- Eight a year, for robot joints: a wall between a greased strain wave gear and its motor, which also holds the motor shaft's front bearing.
- Depths run from the gear-side face toward the motor.
- Gear housing: a shoulder at the gear-side face, then bore 72 over the first 1.5 mm. Motor housing: bore 72, from there to a shoulder at 5 mm. The part must line the two up.
- Bearing: 20 x 27 x 4, sealed, from 1 to 5 mm deep. Thrust is 144 N in either direction.
- The shaft's gear plug must run true to the gear within hundredths of a millimetre. Its nose, 22.6 across, reaches the bearing from the gear's side.
- Twelve M3 screw heads, 5.5 across, on a 62 circle, stand 2.8 mm into the face.
- The rotor begins 8 mm deep.
- Dry rooms, warm motor.

The gear runs true only if bearing and housings share an axis. So the rim, bearing seat and groove are turned in one chucking, from 7075 bar.

The disc is 5 mm thick and 71.99 mm across. With 0.01 mm of play it sits in both 72 mm bores at once and centres one housing on the other.

The bearing is pressed into a 26.99 mm seat. Toward the gear it rests on a 1 mm lip, whose 25 mm bore lets the plug's nose through. Toward the motor a snap ring sits in a 28 mm groove. The groove needs metal behind it, so a 32 mm boss stands out 2.35 mm and stops short of the rotor. The 1.1 mm collar there sees 144 / (π × 28 × 1.1) = 1.5 MPa.

Twelve counterbores, 6.2 mm across and 3.2 deep, take the screw heads. They are blind, so the wall stays closed to grease.

CAD program (FreeCAD, mm):

```python
"""Bearing shield 20. Its gear-side face lies at z = -9.5, and depths run from there toward -z."""

import math
import FreeCAD as App
import Part
from FreeCAD import Vector

CENTRE = 0.01  # the shield's clearance in the housings' bores, on the diameter; it centres the wave generator in its gear
SNUG = 0.01  # interference of a ball bearing's rings, on the diameter
EDGE = 0.3  # lead-in on the turned edges; the two at the snap ring's groove stay sharp
SINK = {3: 6.2, 4: 7.6, 5: 9.2, 6: 11}  # counterbores for the heads of ISO 4762 cap screws
SHIELD_Z = -9.5  # front of the motor's bearing shield
BALL_BEARING = (20, 27, 4)  # 6704, with the clearance C3 for its pressed rings
SNAP_RING, SNAP_GROOVE, SNAP_COLLAR = (28, 24.5, 1.2), 1.25, 1.1  # SB 27 behind the front bearing, which takes the gear's 144 N of thrust both ways
SPLINE_SCREWS = 12


class Gear:
    """A hollow strain wave cup set"""

    def __init__(self, od, pcd, screw, shield_t):
        self.od = od
        self.pcd = pcd
        self.screw = screw
        self.shield_t = shield_t

    shield_d = property(lambda g: g.od + 2)
    motor_z = property(lambda g: SHIELD_Z - g.shield_t)
    hub_z = property(lambda g: g.motor_z + BALL_BEARING[2])  # where the wave generator meets the front bearing


SIZE_20 = Gear(od=70, pcd=62, screw=3, shield_t=5)


def polar(r, angle):
    return r * math.cos(math.radians(angle)), r * math.sin(math.radians(angle))


def circle_of(pcd, count, z=0.0):
    """Places on a bolt circle."""
    return [Vector(*polar(pcd / 2, k * 360 / count), z) for k in range(count)]


def half_section(*corners, edge=EDGE):
    """The half section of a turned piece through corners (diameter, z), with its square outer corners chamfered."""
    points = [Vector(d / 2, 0, z) for d, z in corners]
    sense = sum(a.cross(b).y for a, b in zip(points, points[1:] + points[:1]))
    out = []
    for a, b, c in zip(points[-1:] + points, points, points[1:] + points[:1]):
        into, onward = b - a, c - b
        into_dir, onward_dir = Vector(into).normalize(), Vector(onward).normalize()
        outer = into.cross(onward).y * sense > 0 and abs(into_dir.dot(onward_dir)) < 0.1
        if edge and outer and b.x > 0 and min(into.Length, onward.Length) > 2.2 * edge:
            out += [b - into_dir * edge, b + onward_dir * edge]
        else:
            out.append(b)
    return Part.Face(Part.makePolygon(out + out[:1]))


g = SIZE_20

outside, groove = BALL_BEARING[1], g.motor_z - SNAP_GROOVE
rim, seat, boss, end = g.shield_d - CENTRE, outside - SNUG, outside + 5, groove - SNAP_COLLAR
section = half_section((outside - 2, SHIELD_Z), (rim, SHIELD_Z), (rim, g.motor_z), (boss, g.motor_z), (boss, end), (seat, end),
                       (seat, groove), (SNAP_RING[0], groove), (SNAP_RING[0], g.motor_z), (seat, g.motor_z), (seat, g.hub_z), (outside - 2, g.hub_z))
shield = section.revolve(Vector(0, 0, 0), Vector(0, 0, 1), 360)
heads = [Part.makeCylinder(SINK[g.screw] / 2, g.screw + 0.2, p, Vector(0, 0, -1))
         for p in circle_of(g.pcd, SPLINE_SCREWS, SHIELD_Z)]
shield = shield.cut(heads)  # room for the heads of the circular spline's screws

result = shield
Part.show(result)
```
